- Lid of an indoor toy quadcopter; 100,000 a year. Datum: craft's centre, floor at z = 0.
- Lower shell: seam at z 18.5, lip 0.5 high, set in 0.6. Arms at 45 degrees, 11.4 wide at 19.5 mm out, 6.2 at 40. Body ends 21.2 wide, 17.4 out.
- Four motors on a 67 mm square: 7 mm cans, faces at z 28.3, 1 mm shafts. They need air and must not lift. Propeller hubs start at z 30.6.
- Guards: 6.2 mm radius round each motor, z 18.5 to 22.1; screws 8.8 mm beyond it, over pockets 3.9 wide, floor z 17.5.
- Shell screws, 1.4 x 6, rise 27.5 mm out; heads seat at z 15.2, towers end at z 18.
- Lamp legs, 0.5 thick, at z 18.9, 34 mm out.
- Rear jack: 4 mm, z 18.2. Front switch knob: 1.4 x 1.1, travel 1.5, z 18.8.
- Aerial: 7.5 mm radius, z 22.3.
- Guard rims take 8 N.

The lid has to cage four motors and close the arms into stiff tubes. ABS, injection moulded with 1.2 mm walls, does both in one piece.

Everything opens along the mould's draw. Three slanted vents on each arm flank are sunk from above, and the cage windows form where the two steels meet, so no slide is needed. Each cage roof sits 0.2 mm over the motor's face: the seam always shuts, yet the motor can't climb out. The shaft passes a 1.8 mm hole.

At each pod a 3.6 mm wide lug steps down into the pocket. The guard's screw clamps it there, which stops the arm's halves sliding on each other under the 8 N. Inside each arm, a 3.1 mm boss with a 1.1 mm pilot takes the shell screw, and a rib stops 0.15 mm above the lamp's legs to keep the lamp seated. The aerial lies under the central dome.

The model, in CadQuery:

```python
"""Upper shell."""

import math
import cadquery as cq

MOTOR_SQUARE = 67
ARM = MOTOR_SQUARE / math.sqrt(2)
ARM_ANGLES = (45, 135, 225, 315)
SEAM = 18.5
WALL = 1.2
LAP_HEIGHT, LAP_STEP, LAP_PLAY = 0.5, 0.5, 0.1
SHUT_OFF = 3.2  # the lean of every tall window's back, where the mould's halves meet
SHUT_SLOPE = math.tan(math.radians(SHUT_OFF))
ARM_ROWS = [(9.6, 9.6, 2.85, 2.6), (12, 7.9, 3.0, 2.8), (15.2, 6.7, 3.0, 3.0), (19.5, 5.7, 3.0, 2.7), (25.5, 4.8, 2.9, 2.0),
            (33, 3.9, 2.6, 1.3), (40, 3.1, 2.1, 0.95), (47, 2.3, 1.45, 0.7)]
ARM_END = 44.5
SHOULDER = (24.4, 21.7)  # where the flanks end: heights at the centre and at the arm's end
SPINE_HEIGHT, SPINE_INSET, SPINE_LEAN = 0.5, 0.15, 25  # a sharp-edged ridge on the shoulders, 1.7 wide at the pod
SPINE = tuple(z + SPINE_HEIGHT for z in SHOULDER)
FLANK_ROUND = 0.25  # at the shoulder, where the spine covers it
VENT_FIRST, VENT_PITCH, VENT_V, VENT_DRIFT = 20.4, 2.1, 4.65, 0.3
VENT_WIDTH, VENT_LENGTH, VENT_SLANT, VENT_SILL = 1.05, 2.8, 68, 19.8
DOME_R, DOME_FOOT, DOME_TOP = 10.2, 24.2, 27.1
CAP_R, CAP_RING, CAP_TOP = 4.7, 0.8, 28.1
RIB_WIDTH, RIB_HEIGHT, RIB_ANGLES, DOME_RING = 0.7, 0.4, (60, 120, 180, 240, 300), 0.45
BODY_END = 17.4
SHELF_TOP, SHELF_CROWN, SHELF_EDGE, SHELF_START, SHELF_HALF = 21.6, 45, 1.6, 9, 10.6
MOTOR_D = 7
MOTOR_FACE = 28.3
POD_R, POD_SHOULDER, POD_RING_R, POD_RING_TOP = 6.05, 23.9, 5.2, 24.5
CAGE_R, CAGE_TOP, CAGE_RIB, CAGE_HUB_R = 4.75, 29.5, 2.1, 2.6
CAGE_BORE, CAGE_ROOF = MOTOR_D + 0.25, MOTOR_FACE + 0.2  # clear of the can, so that the seam always shuts
COLLAR_R, COLLAR_TOP, SHAFT_HOLE = 2.1, 30, 1.8
POD_BLEND = 0.6  # where the arm runs into the ring
LUG_WIDTH = 3.6
LUG_BOTTOM = 17.5
SCREW_D = 1.4
PILOT = 1.1
CLEAR = 1.7
BOSS_D = 3.1
SCREW_LENGTH = 6
TIP_ROOM = 0.55
SHELL_SCREW_U = 27.5
SHELL_SCREW_SEAT = 15.2
BOSS_MEET = 18
GUARD_SCREW_U = 8.8
LED_U = 35
LED_LEG = 0.5
LEG_Z = 18.9
LED_PLAY = 0.15
COMB_THICK = 1
BOARD_Z = 17.1
BOARD_THICK = 1.0
BOARD_TOP = BOARD_Z + BOARD_THICK
SWITCH_SIZE = (2.6, 6.7, 1.4)
SWITCH_TRAVEL = 1.5
KNOB_WIDTH = 1.4
KNOB_HEIGHT = 1.1
KNOB_Z = BOARD_TOP + SWITCH_SIZE[2] / 2
JACK_Z = 18.2
JACK_D = 4
JACK_PLAY = 0.15


def around(part, angles=ARM_ANGLES):
    """A copy of the part at each angle about Z."""
    return part.newObject([part.val().moved(cq.Location((0, 0, 0), (0, 0, 1), angle)) for angle in angles])


def profile(outline, rounds=()):
    """A polygon on XZ; rounds: (corner's index, radius)."""
    sketch = cq.Sketch().polygon([*outline, outline[0]]).reset()
    for index, radius in rounds:
        corner = cq.selectors.NearestToPointSelector((*outline[index], 0))
        sketch = sketch.vertices(corner).fillet(radius).reset()
    return cq.Workplane("XZ").placeSketch(sketch)


def turned(*outline, rounds=()):
    """A solid of revolution about Z from (radius, height) corners; rounds: (corner's index, radius)."""
    return profile(outline, rounds).revolve(360, (0, 0), (0, 1))


def peg(d, root, tip, draft=0.7):
    """A boss or core pin along Z, d across at its tip."""
    return turned((0, root), (d / 2 + abs(tip - root) * math.tan(math.radians(draft)), root), (d / 2, tip), (0, tip))


def pilot_hole(mouth, bottom):
    """A screw's pilot hole with its lead-in."""
    return turned((0, mouth), (SCREW_D / 2 + 0.05, mouth), (PILOT / 2 + 0.03, mouth + 0.3), (PILOT / 2 - 0.03, bottom), (0, bottom))


def ridge_height(ridge, radius):
    return ridge[0] + (ridge[1] - ridge[0]) * radius / ARM_END


def bay_stations():
    """The seam between two arms, in the bay on +Y: each row's point, its inward normal, and its place along the curve."""
    right = [cq.Vector(u - v, u + v, 0) * math.sqrt(0.5) for u, v, *_ in ARM_ROWS]
    points = [cq.Vector(-p.x, p.y, 0) for p in right[:0:-1]] + right
    run = [float(sum((b - a).Length for a, b in zip(points[:k], points[1:]))) for k in range(len(points))]
    seam = cq.Edge.makeSpline(points, parameters=run)
    normals = [seam.tangentAt(p, mode="parameter").cross(cq.Vector(0, 0, 1)) for p in run]
    return points, normals, run


def bay_section(insets, z):
    """The open bay between two arms at one height, each row set in from the seam."""
    points, normals, run = bay_stations()
    moved = [p + n * inset + cq.Vector(0, 0, z) for p, n, inset in zip(points, normals, insets[:0:-1] + insets)]
    far = cq.Vector(0, 2 * ARM_END, z)
    return cq.Wire.assembleEdges(
        [cq.Edge.makeSpline(moved, parameters=run), cq.Edge.makeLine(moved[-1], far), cq.Edge.makeLine(far, moved[0])])


def flank_inset(lean, depth, rise, wall):
    """How far a flank lies inside the seam at some rise: steep at first, then curving over to the ridge."""
    t = min(max(rise / depth, 0), 1)
    slope = lean / depth * (0.1 + 0.9 * 2.3 * t ** 1.3)
    return lean * (0.1 * t + 0.9 * t ** 2.3) + slope * (rise - t * depth) + wall * math.hypot(1, slope)


def ridge_line(ridge, lift):
    """(radius, height) along a ridge, from the arm's end to the level part under the dome."""
    flat = DOME_R - 1
    return [(r, ridge_height(ridge, max(r, flat)) + lift) for r in (ARM_END, flat, 0)]


def cross(outline, bay):
    """A turned disc, less the four bays between the arms."""
    disc = turned(*outline).rotate((0, 0, 0), (0, 0, 1), ARM_ANGLES[0])
    return disc.cut(around(cq.Workplane(obj=bay), range(0, 360, 90)))


def arms_body(wall=0):
    """The four arms above the seam; with a wall, the room inside them, which rises into the spine."""
    depths = [ridge_height(SHOULDER, math.hypot(u, half - lean)) - SEAM for u, half, lean, _ in ARM_ROWS]
    bay = cq.Solid.makeLoft(
        [bay_section([flank_inset(row[2], depth, rise, wall) for row, depth in zip(ARM_ROWS, depths)], SEAM + rise)
         for rise in (-1.2, 0, 1.5, 3, 4.4, 5.8, 7.2)])
    base, crest = (SEAM - 1, SPINE) if wall else (SEAM, SHOULDER)
    arms = cross([(0, base), (ARM_END, base), *ridge_line(crest, -wall)], bay)
    if wall:
        return arms
    return arms.edges().filter(lambda e: e.Length() > ARM_END and abs(e.Center().z - SEAM) > 2).fillet(FLANK_ROUND)


def spine():
    """The flat ridge along each arm. Its sharp edges sweep from pod to pod round the bays, and pass the dome's ring."""
    crests = [ridge_height(SPINE, math.hypot(u, half - lean)) for u, half, lean, _ in ARM_ROWS]
    slope = math.tan(math.radians(SPINE_LEAN))
    bay = cq.Solid.makeLoft(
        [bay_section([row[2] + SPINE_INSET + slope * (z - crest) for row, crest in zip(ARM_ROWS, crests)], z)
         for z in (SPINE[1] - WALL, SPINE[0])], True)
    return cross([*ridge_line(SPINE, -2 * SPINE_HEIGHT)[::-1], *ridge_line(SPINE, 0)], bay)


def lap(inset, height):
    """The seam's outline, set in and raised: the upper shell's rebate, which runs on round the pods"""
    bay = cq.Solid.extrudeLinear(bay_section([inset] * len(ARM_ROWS), SEAM), [], cq.Vector(0, 0, height))
    plane = cq.Workplane("XY", origin=(0, 0, SEAM))
    body = cq.Workplane("XY", origin=(0, 0, SEAM)).box(
        2 * (BODY_END - inset), 2 * SHELF_HALF, height, centered=(True, True, False))
    pod = cq.Workplane("XY", origin=(ARM, 0, SEAM)).circle(POD_R - inset).extrude(height)
    return (
        plane.circle(ARM_END).extrude(height)
        .cut(around(cq.Workplane(obj=bay), range(0, 360, 90)))
        .union(body)
        .union(around(pod))
    )


def end_openings():
    """The switch knob's slot at the front and the jack's cradle at the back."""
    knob = (
        cq.Workplane("YZ", origin=(-BODY_END - 1, 0, KNOB_Z))
        .rect(KNOB_WIDTH + SWITCH_TRAVEL + 0.8, KNOB_HEIGHT + 0.6)
        .extrude(2.4)
    )
    jack = cq.Workplane("YZ", origin=(BODY_END + 1, 0, JACK_Z)).circle(JACK_D / 2 + JACK_PLAY).extrude(-2.6)
    return knob.union(jack)


def dome(lift):
    """The dome's sphere, raised or lowered, down to its foot."""
    rise = DOME_TOP - DOME_FOOT
    radius = (DOME_R ** 2 + rise ** 2) / (2 * rise)
    above = cq.Workplane("XY", origin=(0, 0, DOME_FOOT - 0.3 + min(lift, 0))).box(
        3 * DOME_R, 3 * DOME_R, DOME_R, centered=(True, True, False))
    return cq.Workplane("XY", origin=(0, 0, DOME_TOP - radius)).sphere(radius + lift).intersect(above)


def dome_cap(wall):
    top, foot, radius = CAP_TOP - wall, DOME_TOP - 0.5 - wall, CAP_R - CAP_RING / 2 - wall / 2
    rise = top - foot
    arc_r = (radius ** 2 + rise ** 2) / (2 * rise)
    half = math.asin(radius / arc_r) / 2
    return (
        cq.Workplane("XZ")
        .moveTo(0, top)
        .threePointArc((arc_r * math.sin(half), top - arc_r * (1 - math.cos(half))), (radius, foot))
        .lineTo(radius, foot - 1)
        .lineTo(0, foot - 1)
        .close()
        .revolve(360, (0, 0), (0, 1))
    )


def dome_ribs():
    foot = (0, 0, DOME_FOOT - 0.3)
    rib = cq.Workplane("XY", origin=foot).box(DOME_R - DOME_RING / 2, RIB_WIDTH, 5, centered=(False, True, False))
    return (
        cq.Workplane("XY", origin=foot).circle(DOME_R).circle(DOME_R - DOME_RING).extrude(5)
        .union(cq.Workplane("XY", origin=foot).circle(CAP_R).extrude(5))
        .union(around(rib, RIB_ANGLES))
        .intersect(dome(RIB_HEIGHT))
    )


def shelf(wall):
    """The crowned deck that closes the bay at the back; the front has the same."""
    axis_z, top, end = SHELF_TOP - SHELF_CROWN, SHELF_TOP - wall, BODY_END - wall
    outline = [(SHELF_START, SEAM - 4), (end + 0.1, SEAM - 4), (end - 0.07, top), (SHELF_START, top)]
    room = cq.Workplane("XY", origin=(0, 0, SEAM - bool(wall))).box(60, 2 * SHELF_HALF, 10, centered=(True, True, False))
    return profile(outline, [(2, SHELF_EDGE - wall)]).revolve(360, (0, axis_z), (1, axis_z)).intersect(room)


def pod_top():
    """The ring round the motor and the solid from which its cage is cut."""
    return turned((0, SEAM), (POD_R, SEAM), (POD_R - 0.1, POD_SHOULDER), (POD_RING_R, POD_SHOULDER), (POD_RING_R - 0.03, POD_RING_TOP),
                  (CAGE_R, POD_RING_TOP), (CAGE_R - 0.15, CAGE_TOP), (COLLAR_R, CAGE_TOP), (COLLAR_R - 0.05, COLLAR_TOP), (0, COLLAR_TOP),
                  rounds=[(2, 0.5), (4, 0.25), (6, 1.3), (8, 0.25)])


def window_outline(inset):
    """One window of the cage, seen from above."""
    middle = CAGE_RIB / 2 + 3
    return (
        cq.Sketch()
        .push([(middle, middle)])
        .rect(6 - 2 * inset, 6 - 2 * inset)
        .reset()
        .circle(CAGE_HUB_R + inset, mode="s")
        .reset()
        .vertices(cq.selectors.BoxSelector((0, 0, -1), (3, 3, 1)))
        .fillet(0.9 - inset)
        .reset()
    )


def cage_window():
    depth = COLLAR_TOP - POD_RING_TOP
    bottom = window_outline(depth * math.tan(math.radians(0.7))).moved(cq.Location((0, 0, -depth)))
    return cq.Workplane("XY", origin=(0, 0, COLLAR_TOP)).placeSketch(window_outline(0), bottom).loft()


def vents():
    """Three slanted slots on each flank of one arm, sunk from above to a sill."""
    depth = DOME_FOOT - VENT_SILL
    narrowing = 2 * depth * math.tan(math.radians(1))
    slots = cq.Workplane("XY")
    for side in (1, -1):
        for k in range(3):
            slots = slots.add(
                cq.Workplane("XY", origin=(VENT_FIRST + k * VENT_PITCH, side * (VENT_V - k * VENT_DRIFT), DOME_FOOT))
                .slot2D(VENT_LENGTH, VENT_WIDTH, -side * VENT_SLANT)
                .workplane(offset=-depth)
                .slot2D(VENT_LENGTH - narrowing, VENT_WIDTH - narrowing, -side * VENT_SLANT)
                .loft()
            )
    return slots.combine()


def joins_pod(edge):
    p = edge.positionAt(0.5)
    return SEAM + 0.1 < p.z < SHOULDER[1] + 0.5 and ARM - POD_R - 0.1 < math.hypot(p.x, p.y) < ARM - POD_R + 1


def upper_skin():
    """The upper shell as one solid."""
    caged = pod_top().cut(around(cage_window(), range(0, 360, 90)))
    return (
        arms_body()
        .union(around(caged.translate((ARM, 0, 0))))
        .edges().filter(joins_pod).fillet(POD_BLEND)
        .union(spine())
        .union(dome(0))
        .union(dome_ribs())
        .union(dome_cap(0))
        .union(around(shelf(0), (0, 180)))
        .cut(around(vents()))
    )


def upper_room():
    """The hollow of the upper shell, with its rebate and the motors' cages"""
    inner, bore = POD_R - WALL, CAGE_BORE / 2
    mouth = bore + SHUT_SLOPE * (CAGE_ROOF - POD_SHOULDER + 0.5)
    pod = turned((0, SEAM - 1), (inner, SEAM - 1), (inner - 0.1, POD_SHOULDER - WALL), (mouth + 0.3, POD_SHOULDER - WALL),
                 (mouth, POD_SHOULDER - 0.5), (bore, CAGE_ROOF), (SHAFT_HOLE / 2 + 0.03, CAGE_ROOF), (SHAFT_HOLE / 2, COLLAR_TOP), (0, COLLAR_TOP),
                 rounds=[(2, 0.5)])
    return (
        arms_body(WALL)
        .union(dome(-WALL))
        .union(dome_cap(WALL))
        .union(around(shelf(WALL), (0, 180)))
        .union(around(pod.translate((ARM, 0, 0))))
        .union(lap(LAP_STEP, LAP_HEIGHT + LAP_PLAY))
        .union(end_openings())
    )


def lug():
    """Steps down from the pod's wall into the pocket under the guard's screw. Clamped there, it makes one tube of the arm's two halves"""
    length, step = GUARD_SCREW_U + LUG_WIDTH, LAP_HEIGHT + 2 * LAP_PLAY
    screw = cq.Workplane("XY", origin=(GUARD_SCREW_U, 0, LUG_BOTTOM)).circle(CLEAR / 2).extrude(SEAM - LUG_BOTTOM)
    upper = (
        cq.Workplane("XY", origin=(GUARD_SCREW_U / 2, 0, SEAM)).slot2D(length, LUG_WIDTH).extrude(step)
        .intersect(cq.Workplane("XY", origin=(0, 0, SEAM)).circle(POD_R - LAP_STEP / 2).extrude(step))
    )
    return (
        cq.Workplane("XY", origin=(GUARD_SCREW_U / 2, 0, LUG_BOTTOM)).slot2D(length, LUG_WIDTH).extrude(SEAM - LUG_BOTTOM)
        .cut(screw)
        .union(upper)
        .cut(cq.Workplane("XY", origin=(0, 0, LUG_BOTTOM - 1)).circle(POD_R - WALL).extrude(5))
    )


def upper_bosses():
    """In each arm: a screw boss, a rib over the lamp's legs that keeps it on its seat, and the lug. The boss and the rib end above the motor's leads, which run along the arm at about z 17.4; the lug lies beyond the motor, clear of them"""
    roof, rib_u = ridge_height(SPINE, SHELL_SCREW_U) - WALL, LED_U - 1.2
    rib = (
        cq.Workplane("XY", origin=(rib_u, 0, LEG_Z + LED_LEG / 2 + LED_PLAY))
        .rect(COMB_THICK, 8)
        .extrude(3, taper=-0.7)
        .intersect(arms_body(WALL / 2).rotate((0, 0, 0), (0, 0, 1), -ARM_ANGLES[0]))
    )
    posts = (
        peg(BOSS_D, roof + 0.3, BOSS_MEET).translate((SHELL_SCREW_U, 0, 0))
        .union(rib)
        .union(lug().translate((ARM, 0, 0)))
    )
    return around(posts)


def shell_pilots():
    hole = pilot_hole(BOSS_MEET, SHELL_SCREW_SEAT + SCREW_LENGTH + TIP_ROOM)
    return around(hole.translate((SHELL_SCREW_U, 0, 0)))


result = upper_skin().cut(upper_room()).union(upper_bosses()).cut(shell_pilots())
```
